Small limit switches in a laboratory instrument are set at the bench by sliding them before their screws are tightened. This part takes the screws on the far side of the wall that carries the switch.

- Switch: 6.4 mm thick, with two holes 9.5 mm apart for M2 screws.
- Wall: 3 or 6 mm thick, with a 5 mm hole for each screw, so that the switch can move 1.5 mm any way. At one switch in each instrument a bearing block stands on the far side, 0.75 mm from the end of the centred plate, and allows only that much towards it. The tripping point is set across the plate, where the full 1.5 mm is free.
- Screws: M2 × 12 through the 3 mm wall, M2 × 16 through the 6 mm wall.
- The far side often cannot be reached with a spanner while the screws are turned from the switch side.
- Load: the force of a switch lever, under 1 N.
- Indoors, with some oil vapour.
- Quantity: 720 a year.

Two loose nuts would turn with their screws and drop into the 5 mm holes. One plate with both threads cannot turn, because each screw holds it for the other.

It is 3 mm 304, laser-cut to a rounded slot shape 16.5 × 7 mm, then tapped M2 at 9.5 mm centres and tumbled. The 7 mm width laps the holes by 1 mm a side when centred. When the switch is pushed 1.5 mm across, one long side still bears, and so does the web between the holes.

Three millimetres gives 7.5 turns of M2 thread. The 16 mm screw has 3.6 mm left after switch and 6 mm wall, so it fills the thread. The 12 mm screw has 2.6 mm left behind the 3 mm wall, enough for six turns. One plate therefore serves both walls. Stainless needs no plating, which would clog threads this small.

CAD program (FreeCAD, mm):

```python
"""Switch plate."""

import math
import FreeCAD as App
import Part
from FreeCAD import Vector

DOWN = Vector(0, 0, -1)
SWITCH_HOLES = [(-4.75, -2.5), (4.75, -2.5)]
SWITCH_PLATE = (7, 3)


def holes(shape, d, depth, points, way=DOWN):
    """Cut cylinders that start at the points and run that way."""
    return shape.cut([Part.makeCylinder(d / 2, depth, p, way) for p in points])


SWITCH_PITCH = math.dist(*SWITCH_HOLES)
PLATE_THREADS = [Vector(side * SWITCH_PITCH / 2, 0, SWITCH_PLATE[1]) for side in (-1, 1)]

x = SWITCH_PITCH / 2
r = SWITCH_PLATE[0] / 2
slot = Part.Wire([
    Part.LineSegment(Vector(-x, -r, 0), Vector(x, -r, 0)).toShape(),
    Part.Arc(Vector(x, -r, 0), Vector(x + r, 0, 0), Vector(x, r, 0)).toShape(),
    Part.LineSegment(Vector(x, r, 0), Vector(-x, r, 0)).toShape(),
    Part.Arc(Vector(-x, r, 0), Vector(-x - r, 0, 0), Vector(-x, -r, 0)).toShape(),
])
part = Part.Face(slot).extrude(Vector(0, 0, SWITCH_PLATE[1]))
part = holes(part, 2, SWITCH_PLATE[1], PLATE_THREADS)

result = part
Part.show(result)
```
